- Holds one small range sensor behind the wall of a robot's round base, so that it looks out through two holes.
- Datum: the base's upright axis, at the height of the sensor's middle.
- Wall: painted outside, 3 mm ABS. Its outer radius is 248.9 mm at the datum height and shrinks by 2.5 mm over 92 mm upward. No screw may show outside.
- Wall holes: 10.5 mm, one above the other, 15 mm apart.
- Sensor: a flat plate 30 wide and 34 high. Its two 10 mm transducers stand 12.2 mm out of the plate's front; they should end inside the outer surface, by 1 mm at most.
- The sensor's screw holes are 11 mm each side of its middle, for 2.9 mm screws, through 2 mm.
- It must be possible to change a sensor. Load: 10 g and its lead.
- 1,100 a year.

The holder turns a curved, leaning wall into a flat seat. Its front follows the wall with 0.2 mm left for glue, so nothing shows outside. PA12 printed from powder gives that face without a tool, and all eleven in a robot are alike.

The transducers set the depth. With the flat back at a radius of 236 mm they end at 248.2 mm. As the wall leans, that is 0.5 mm inside the outer surface at the middle of the upper one and 0.9 mm at the middle of the lower. The lower one's bottom edge is 1.05 mm in, which misses the limit of 1 mm. The flat back must move out to a radius of 236.2 mm: the transducers then end at 248.4 mm, and their edges lie 0.17 to 0.85 mm inside, midway in what is allowed, as a powder print scatters both ways. The block is about 9.7 mm thick in the middle as drawn, and 9.5 mm after that change.

It has the sensor's own outline, 30 × 34 mm. Two 10.5 mm holes continue those in the wall, with 4.5 mm of nylon between them. The sensor is held by two thread-forming screws in 2.3 mm holes. These are blind, 8 mm deep, and leave over 1 mm in front, so a screw never reaches the glue or the painted wall.

The model, in CadQuery:

```python
"""Sonar holder. The origin is the middle of its flat back, 236 mm out from the base's axis; z points outward, y up."""

import math
import cadquery as cq

PILOT = {2.9: 2.3, 3.5: 2.8}  # holes for thread-forming screws
BASE_WALL = 3
SEAM = 0.6
BOND = 0.2
BASE_R = 250
DRUM_Z = 95
SLOT_Z = 188
DRUM_H = SLOT_Z - DRUM_Z - SEAM
DRUM_TOP_R = 247.5
SONAR_Z = 136
SONAR_GAP = 15
SONAR_D = 10
HOLDER_R, SONAR_SCREW = 236, 11  # flat back of the holders in the drum

PORT_Z = SONAR_Z - DRUM_Z - SEAM


def drum_room():
    """The room inside the drum's wall, in the holder's frame; the drum's axis runs along y."""
    inset = BASE_WALL + BOND
    lean = math.atan((BASE_R - DRUM_TOP_R) / DRUM_H)
    top = DRUM_H - inset
    rim_r = BASE_R - inset * math.cos(lean)
    top_r = BASE_R - top * math.tan(lean) - inset / math.cos(lean)
    return (
        cq.Workplane("XY", origin=(0, -PORT_Z, -HOLDER_R))
        .polyline([(0, -1), (rim_r, -1), (top_r, top), (0, top)])
        .close()
        .revolve(360, (0, 0), (0, 1))
    )


def drum_holder(width, height):
    """A block that is bonded to the inside of the drum; z points outward from its flat back."""
    return (
        cq.Workplane("XY")
        .box(width, height, BASE_R - HOLDER_R, centered=(True, True, False))
        .edges("|Z")
        .fillet(4)
        .intersect(drum_room())
    )


def bores(d, depth, points):
    """Holes in the open part, outward from its flat back."""
    return cq.Workplane("XY").pushPoints(points).circle(d / 2).extrude(depth)


result = (
    drum_holder(30, 34)
    .cut(bores(SONAR_D + 0.5, BASE_R - HOLDER_R, [(0, SONAR_GAP / 2), (0, -SONAR_GAP / 2)]))
    .cut(bores(PILOT[2.9], 8, [(SONAR_SCREW, 0), (-SONAR_SCREW, 0)]))
)
```
